A 2 W radio hangs inside a sealed plastic box on an outdoor rover, and its heat has to leave through a window in the lid. From the window's centre, the opening is 97 x 50 mm. The radio is fixed from below by four M3 screws at 86.8 x 32 mm, which reach 4 mm up. Six more M3 screws come up through the lid, at 0 and 49.6 mm to either side and 30 mm to front and rear; they reach 3.7 mm and press a soft gasket up to 111 x 70 mm. The lid has room for 140 x 120 mm. Rain and sun fall on it. We build 50 a year.

The part is lid, radio mount and cooler in one, so a finned profile in 6063 aluminium suits it: sawn to length, then drilled and tapped. It is 130 mm wide and 85 mm long, which covers the gasket all round.

The base is 5 mm thick, so neither set of screws comes through. Twenty fins, 6 mm high, stand at 6.2 mm pitch. Both screw patterns are whole multiples of that pitch from the middle, so every hole falls in a gap, 3.8 mm wide at the fins' roots. The holes go right through, which makes tapping easy; thread locker seals them.

Even if only the plan area counts, 2 W / (8 W/m²K x 0.011 m²) is a rise of 23 K. The fins are the reserve for sun and still air.

CAD program (build123d, mm):

```python
"""Heat sink."""

from functools import cache
from build123d import *

SINK_W = 130
SINK_L = 85
SINK_T = 5
FINS, FIN_PITCH, FIN_T, FIN_H = 20, 6.2, 2, 6
SINK_SCREWS, RADIO_SCREWS = (16 * FIN_PITCH, 60), (14 * FIN_PITCH, 32)  # between the fins
SINK_SCREW_AT = [(i * SINK_SCREWS[0] / 2, j * SINK_SCREWS[1] / 2) for i in (-1, 0, 1) for j in (-1, 1)]


def corners(size, at=(0, 0)):
    return [(at[0] + i * size[0] / 2, at[1] + j * size[1] / 2) for i in (-1, 1) for j in (-1, 1)]


def sink_points():
    fins = [(k - (FINS - 1) / 2) * FIN_PITCH for k in range(FINS)][::-1]
    comb = [(x + dx, z) for x in fins for dx, z in ((FIN_T / 2 + 0.2, SINK_T), (FIN_T / 2 - 0.2, SINK_T + FIN_H), (0.2 - FIN_T / 2, SINK_T + FIN_H), (-FIN_T / 2 - 0.2, SINK_T))]
    return [(-SINK_W / 2, 0), (SINK_W / 2, 0), (SINK_W / 2, SINK_T), *comb, (-SINK_W / 2, SINK_T)]


@cache
def make_heat_sink():
    with BuildPart() as sink:
        with BuildSketch(Plane.XZ):
            Polygon(*sink_points(), align=None)
        extrude(amount=SINK_L / 2, both=True)
        with Locations(*SINK_SCREW_AT, *corners(RADIO_SCREWS)):
            Hole(3 / 2)
    return sink.part


result = make_heat_sink()
```
